A 1.65 t robot arm is lowered by crane onto its stand, and two pins must bring it to its place. The first is round, 24.8 mm in diameter. Yours is the second, 635 mm away. It must fix the arm's angle without jamming when the spacing of the holes is up to 0.4 mm out.

Your pin stands in a 16 mm reamed hole through a steel plate 28 mm thick. The arm's foot has a 25 mm hole, 78 mm deep, that comes down over it. Expect knocks while the load swings. Once the arm is down, bolts clamp it and the pin carries nothing. One per robot, 400 a year.

A second round pin would fight the first as soon as the spacing was out. So the 24.8 mm head gets four milled flats that leave two lands, each 8 mm wide. Set square to the line between the pins, they stop the arm from turning. Along that line they leave 0.3 mm each way; with the round pin's 0.1, that covers the 0.4.

Above 10 mm of straight head, a 20 mm nose tapers to 14 mm, so the foot can start about 5 mm off centre.

The shank is 16.04 mm for a press fit and 26 mm long, so it stays inside the plate. The step to the head sits on the plate and sets the height. I turn it from 42CrMo4, bought quenched and tempered, to stand the knocks, and then mill the flats.

The model, in FreeCAD:

```python
"""Diamond pin."""

import math
import FreeCAD as App
import Part
from FreeCAD import Vector

LEAD_IN = 1
GUIDE_HOLE, GUIDE_PLAY, GUIDE_LAND, GUIDE_NOSE = 25, 0.2, 10, (14, 20)  # nose: tip, length
GUIDE_SHANK, GUIDE_PRESS, DIAMOND_LAND, DIAMOND_ANGLE = (16, 26), 0.04, 8, 30


def polar(r, angle):
    return r * math.cos(math.radians(angle)), r * math.sin(math.radians(angle))


def section(points):
    """The half section of a round piece from corners (r, z), or (r, z, chamfer)."""
    outline = []
    for before, corner, after in zip(points[-1:] + points[:-1], points, points[1:] + points[:1]):
        at = Vector(0, corner[0], corner[1])
        if len(corner) > 2:
            for p in (before, after):
                outline.append(at + (Vector(0, p[0], p[1]) - at).normalize() * corner[2])
        else:
            outline.append(at)
    return Part.Face(Part.makePolygon(outline + outline[:1]))


def make_guide_pin():
    shank, r, (tip, nose) = (GUIDE_SHANK[0] + GUIDE_PRESS) / 2, (GUIDE_HOLE - GUIDE_PLAY) / 2, GUIDE_NOSE
    return turned([(0, -GUIDE_SHANK[1]), (shank, -GUIDE_SHANK[1], LEAD_IN), (shank, 0), (r, 0), (r, GUIDE_LAND), (tip / 2, GUIDE_LAND + nose), (0, GUIDE_LAND + nose)])


def diamond_flats(d=GUIDE_HOLE - GUIDE_PLAY, land=DIAMOND_LAND):
    """They leave two lands, which stand square to the line between the pins."""
    edge = math.sqrt(d ** 2 - land ** 2) / 2
    x, y = polar(1, 90 - DIAMOND_ANGLE)
    reach = edge * x + land / 2 * y  # from the axis to each flat
    bottom, top = -GUIDE_SHANK[1] - 1, GUIDE_LAND + GUIDE_NOSE[1] + 1
    corners = [(reach / x, 0), (0, reach / y), (-reach / x, 0), (0, -reach / y)]
    outline = [Vector(px, py, bottom) for px, py in corners]
    return Part.Face(Part.makePolygon(outline + outline[:1])).extrude(Vector(0, 0, top - bottom))


def make_diamond_pin():
    return make_guide_pin().common(diamond_flats())


def turned(points):
    return section(points).revolve(Vector(0, 0, 0), Vector(0, 0, 1), 360)


result = make_diamond_pin()
Part.show(result)
```
